Design the strut between a drone's landing skid and its frame. All positions run up the strut from the skid's axis.

Below, it stands in a 25.1 mm socket with its floor at 12 mm and its mouth at 42 mm, crossed by an M3 bolt at 21 mm. Above, it is bonded into another 25.1 mm socket with its mouth at 322 mm and its floor at 350 mm, crossed by a 4 mm smooth bolt at 335 mm. Both bolts lie in the plane in which the strut leans, 13° from vertical. The cross bolts must decide the strut's position, so it may not jam between the two floors.

At touchdown the skid pushes straight up with 540 N. The strut works outdoors on wet grass and grit, and should be as light as that load allows. 200 a year.

Bending decides this part, since the push is vertical and the strut leans. At the upper socket's mouth the lever is 322 x sin 13° = 72 mm, which gives 39 N m.

A 25 mm tube fits both sockets. With a 0.8 mm wall its section modulus is 357 mm³, so the stress is 110 MPa. In 7075 that leaves a good reserve for a harder landing and for the cross holes, which lie on the most stressed sides. A solid bar would only add weight.

I saw the tube to 336 mm. It reaches from 13 mm to 349 mm, which leaves 1 mm free at each end. Two holes go through both walls: 3.1 mm at 8 mm from the lower end, and 4.2 mm at 322 mm. Both are drilled in one jig, so they share a direction. The tube is then anodised against weather.

The gap at the lower end lets the M3 bolt decide the tube's place there. If the tube stood on the lower floor, the floor would decide it, and a hole drilled 0.3 mm too far from the end would keep the bolt out. With the gap, the M3 bolt carries the push along the strut, 526 N, which presses on the two walls with 110 MPa, and 7075 bears that easily.

The part in FreeCAD (millimetres):

```python
"""Leg. z runs up from the tube's lower end, which lies 13 mm above the skid's axis, and x runs along the cross bolts.
SOCKET_FLOOR and SOCKET_BOLT_Z count from a point LEG_L above the skid's axis."""

import FreeCAD as App
import Part
from FreeCAD import Vector

TUBE_D = 25
END_GAP = 1  # the tube stops short of both sockets' floors, so its cross bolts alone place it
LEG_WALL = 0.8
M3_CLOSE = 3.1
LEG_L = 374
TEE_FLOOR = 12
TEE_BOLT_Z = 21
SOCKET_FLOOR = -24
SOCKET_BOLT_Z = -39
BARREL_HOLE_D = 4.2


def tube(d, wall, length):
    stock = Part.makeCylinder(d / 2, length)
    return stock.cut(Part.makeCylinder(d / 2 - wall, length))


LEG_TUBE_START = TEE_FLOOR + END_GAP
LEG_TUBE_L = LEG_L + SOCKET_FLOOR - END_GAP - LEG_TUBE_START
LEG_TUBE_HOLES = {TEE_BOLT_Z - LEG_TUBE_START: M3_CLOSE, LEG_L + SOCKET_BOLT_Z - LEG_TUBE_START: BARREL_HOLE_D}

leg = tube(TUBE_D, LEG_WALL, LEG_TUBE_L)
for z, d in LEG_TUBE_HOLES.items():
    leg = leg.cut(Part.makeCylinder(d / 2, 2 * TUBE_D, Vector(-TUBE_D, 0, z), Vector(1, 0, 0)))

result = leg
Part.show(result)
```
